- Carries the left edges of 13 glass panels in a clean transport pod. 3,000 a year.
- Datum: pod centre on the port's plane; x back, y left, z up.
- Panels: 300 x 300 x 1 mm, level, undersides at z 44 to 284, every 20. Touch only their outer 10 mm. At rest: side edge y 150 ±1, rear edge x 150.5.
- A robot may land them 2 mm off sideways. It lifts them 5 mm to draw them forward.
- Load per panel: 1.1 N down, 2 N rearward.
- Shell: faces at x -141.5 and 153 carry 5 mm dowels, pointing forward, at y 164 and 147.5, z 78.5 and 258.5. The floor, z 28.3, has a 13.8 mm hole at x -110, y 138.
- Room: y 171 ahead of x -141.5, then 158.5 to 155.9; door x -145.2.
- Fitted through the front. Must drain charge; dried at 70 °C.

Thirteen panels must lie level and find their place after landing 2 mm off. I injection-mould the comb in PEEK ESD, which drains charge and resists the rubbing of glass edges. The mould opens sideways, so the ledges taper only toward their tips and stay level from front to back.

- Ledges reach y 142.8. That is 7.2 mm under a centred panel, and 8 under one 0.75 mm off.
- Slopes of 60 degrees run from y 150.75 to 153.1. They catch an edge at 152 and leave 0.75 mm of side play.
- Rear stops leave 7 mm above each ledge, so a 1 mm panel can rise 6.
- The lower dowel holes are round. The upper ones give 0.5 mm up or down: 50 K hotter than the shell, the comb grows 180 x 50e-6 x 50 = 0.45 mm.
- A 1.4 mm tab snaps into the floor's hole. Its barb lifts 0.7 mm, a strain of 1.5 x 1.4 x 0.7 / 12.6² = 0.9%.

CAD program (build123d, mm):

```python
"""Left shelf comb. The origin lies 1 mm above the brief's datum, so each z here is 1 less than in the brief."""

from functools import cache
from math import radians, tan
from build123d import *

DRAFT, FINE_DRAFT = 1.2, 0.5  # the fine one for fits and along the shell's core
SLOPE = tan(radians(FINE_DRAFT))
DATUM_Z = -1  # the port's plane, from which the brief measures z
PANEL = 300
SLOTS = 13
PITCH = 20
FIRST_SLOT = DATUM_Z + 44
SLOT_Z = [FIRST_SLOT + k * PITCH for k in range(SLOTS)]
SET_BACK, SIDE_PLAY, PICK_H = 0.5, 0.75, 7  # room for the robot behind, beside and above a panel's place
STOP_X = PANEL / 2 + SET_BACK
COMB_Y, COMB_Z, COMB_T, COMB_FLANGE = 155.8, (33, 296), 2.7, 2.5
UPRIGHTS = [(-144.5, -120), (-3, 27), (135, 153)]
SHELF_X, SHELF_W, SHELF_T, CENTRING_X, CENTRING_H = -128, 14, 2.3, (-124, 139), 4
DOWEL_R, DOWEL_Y, DOWEL_Z = 2.5, (164, 147.5), [SLOT_Z[k] + 14.5 for k in (1, 10)]  # y: on the seat, and on the back wall
TAB_X, TAB_Z, TAB_T = (-116.3, -110), 27.6, 1.4
OUTLETS = [(-110, 138), (-110, -138)]


def drafted(sketch, plane, depth, angle=DRAFT, mode=Mode.ADD):
    """Raises a sketch from the plane, narrowing by the draft."""
    prisms = [Solid.extrude(face, (0, 0, depth)) for face in sketch.faces()]
    add([plane * prism.draft(prism.faces().sort_by(Axis.Z)[1:-1], Plane.XY, angle) for prism in prisms], mode=mode)


def block(plane, width, height, depth, radius=0, angle=DRAFT, at=((0, 0),), mode=Mode.ADD):
    """Drafted rectangular pads, ribs or pockets."""
    with BuildSketch() as base:
        with Locations(*at):
            RectangleRounded(width, height, radius) if radius else Rectangle(width, height)
    drafted(base.sketch, plane, depth, angle, mode)


def outline(points, radius=0):
    """A closed outline, with its corners rounded."""
    with BuildSketch() as shape:
        with BuildLine():
            FilletPolyline(*points, radius=radius, close=True) if radius else Polyline(*points, close=True)
        make_face()
    return shape.sketch


def dowel_holes(length):
    """Through the flanges of the left comb, and so far outward. The upper ones are long, for the growth in a hot wash."""
    with BuildPart() as holes:
        for x, y, way in ((UPRIGHTS[0][0] + COMB_FLANGE, DOWEL_Y[0], -1), (STOP_X, DOWEL_Y[1], 1)):
            with BuildSketch(Plane.YZ.offset(x)):
                with Locations((y, DOWEL_Z[0])):
                    Circle(DOWEL_R + 0.07)
                with Locations((y, DOWEL_Z[1])):
                    SlotCenterToCenter(1, 2 * (DOWEL_R + 0.07), 90)
            extrude(amount=way * length)
    return holes.part


@cache
def make_left_shelf_comb():
    """Thirteen level ledges, each with two centring slopes and a notched rear stop. The comb slides onto four dowels of the shell, and a tab snaps into the outlet's mouth.
    Ledges that are level and parallel cannot leave the shell's core, so they are moulded apart"""
    back, (low, high), front, rear = Plane.XZ.offset(-COMB_Y), COMB_Z, UPRIGHTS[0][0], UPRIGHTS[-1][1]
    fall, middle, foot = (COMB_Y - PANEL / 2) * SLOPE, (low + high) / 2, PANEL / 2 + SIDE_PLAY
    with BuildPart() as level:
        block(back, STOP_X + 1 - SHELF_X, SHELF_T, SHELF_W - 1, angle=FINE_DRAFT, at=[((STOP_X + 1 + SHELF_X) / 2, fall - SHELF_T / 2)])
        drafted(outline([(STOP_X + x, PICK_H + z) for x, z in ((1, -0.3), (1, 2.6), (-4, 2.6), (-4, 1.2))]), back, SHELF_W - 1, FINE_DRAFT)
        for x in CENTRING_X:
            with BuildSketch(Plane.YZ.offset(x)):
                add(outline([(foot, -1), (COMB_Y - 1, -1), (COMB_Y - COMB_T, CENTRING_H), (foot, 0)]))
            extrude(amount=1.5, both=True)
    with BuildPart() as comb:
        for a, b in UPRIGHTS:
            block(back, b - a, high - low, COMB_T, angle=FINE_DRAFT, at=[((a + b) / 2, middle)])
        block(back, rear - STOP_X + fall, high - low, SHELF_W, angle=FINE_DRAFT, at=[((rear + STOP_X - fall) / 2, middle)])
        block(Plane((front + COMB_FLANGE / 2, COMB_Y, middle), x_dir=(1, 0, 0), z_dir=(0, 1, 0)), COMB_FLANGE, high - low, SHELF_W, angle=FINE_DRAFT)
        with Locations(*[(0, 0, z) for z in SLOT_Z]):
            add(level.part)
        a, b = TAB_X
        drafted(outline([(a - 10, TAB_Z), (b, TAB_Z), (b, low + 4), (a - 10, low + 4)]), back, COMB_T, FINE_DRAFT)
        block(back, b - a, TAB_T, COMB_Y - OUTLETS[0][1] + 2.5, angle=FINE_DRAFT, at=[((a + b) / 2, TAB_Z + TAB_T / 2)])
        with BuildSketch(Plane.XZ.offset(-OUTLETS[0][1])):
            add(outline([(a + x, TAB_Z + z) for x, z in ((0.2, 0.5), (0.2, -1), (1.5, -1), (5.5, 0.5))]))
        extrude(amount=2.5, both=True)
        add(dowel_holes(COMB_FLANGE), mode=Mode.SUBTRACT)
    return comb.part


result = make_left_shelf_comb()
```
